- One of two legs that carry a vacuum lifter's turning beam from its head. This one also holds the air inlet.
- Datum: beam axis at the lifter's middle; x outward, y back, z up.
- Top: a level cap plate, underside at z = 653, x 129 to 179, y -15 to 25.
- Bottom: a collar of 95 diameter round the beam axis, x 211.5 to 271.5.
- A crossbar, 40 high and 20 deep, meets the inner side at z = 83, x = 209.
- A bulkhead elbow with a 13.16 shank passes from front to back, 100 below the top along the leg.
- Three clips for an 8 mm hose sit behind, 236, 346 and 456 below the top. Their M3 screws are 12 inward of the centreline.
- A cylinder fills the space inward of x = 119.5, up to z = 613.
- Load with 600 kg: 3.4 kN pull and 185 Nm front to back at the top; twice that at proof.
- Wet stone slurry. 300 a year.

The leg joins two fixed seats, takes bending near its top and must let an air fitting through just there.

I use S355 rectangular tube, 50 x 30 with a 3 mm wall, sawn, drilled, welded and powder coated. It leans 8° to run from the collar to the cap, and its inner face stays about 15 mm clear of the cylinder. The top is mitred level, and the foot is coped to the collar's 95 mm round so that the weld has a close joint.

The weakest section is at the 13.5 mm inlet hole, which goes through front and back walls. There 185 Nm / 2.8 cm³ plus 3.4 kN / 340 mm² gives about 76 N/mm². Proof doubles that, still far below 355.

The clip holes are tapped M3 in the back wall, where 3 mm gives six turns of thread. The inner wall also has a 3 mm hole, 25 below the top.

The model, in CadQuery:

```python
"""Right leg, in its own frame: origin at the middle of its top, x outward, y back, z up along the leg.

AXIS_Z and LEG_TOP_Z are heights above the lifter's underside, which lies 89 below the beam axis.
"""

import cadquery as cq

M3 = (3, 0.5)
AXIS_Z = 89
COLLAR_X = 241.5
COLLAR_D = 95
COLLAR_L = 60
LEG_W, LEG_D, LEG_WALL, LEG_R, LEG_LEAN = 50, 30, 3, 6, 8
LEG_TOP_X = 154
LEG_TOP_Z = 742
VENT_D, VENT_DROP, INLET_HOLE = 3, 25, 13.5
INLET_DROP = 100
CLIP_DROP = (236, 346, 456)
CLIP_REACH = 12


def rounded(width, height, radius, start, end):
    """A rounded rectangular bar along z."""
    return (
        cq.Workplane("XY", origin=(0, 0, start))
        .rect(width, height)
        .extrude(end - start)
        .edges("|Z")
        .fillet(radius)
    )


def upright(body):
    """Bring a body from the leaning leg's surroundings into the leg's own frame."""
    return body.translate((-LEG_TOP_X, 0, -LEG_TOP_Z)).rotate((0, 0, 0), (0, 1, 0), LEG_LEAN)


def make_left_leg():
    """Mitred under its cap and coped onto its collar."""
    start, end = AXIS_Z - LEG_TOP_Z + 20, 10
    bore = rounded(LEG_W - 2 * LEG_WALL, LEG_D - 2 * LEG_WALL, LEG_R - LEG_WALL, start, end)
    cap = cq.Workplane("XY", origin=(LEG_TOP_X, 0, LEG_TOP_Z)).box(
        2 * LEG_W, LEG_W, LEG_W, centered=(True, True, False)
    )
    collar = (
        cq.Workplane("YZ", origin=(COLLAR_X, 0, AXIS_Z))
        .circle(COLLAR_D / 2)
        .extrude(COLLAR_L, both=True)
    )
    vent = cq.Workplane("YZ", origin=(0, 0, -VENT_DROP)).circle(VENT_D / 2).extrude(-LEG_W)
    return (
        rounded(LEG_W, LEG_D, LEG_R, start, end)
        .cut(bore)
        .cut(upright(cap))
        .cut(upright(collar))
        .cut(vent)  # weld vent
    )


def make_right_leg():
    inlet = (
        cq.Workplane("XZ", origin=(0, 0, -INLET_DROP))
        .circle(INLET_HOLE / 2)
        .extrude(LEG_D, both=True)
    )
    clips = (
        cq.Workplane("XZ")
        .pushPoints([(-CLIP_REACH, -drop) for drop in CLIP_DROP])
        .circle(M3[0] / 2)
        .extrude(-LEG_D)
    )
    return make_left_leg().cut(inlet).cut(clips)


result = make_right_leg()
```
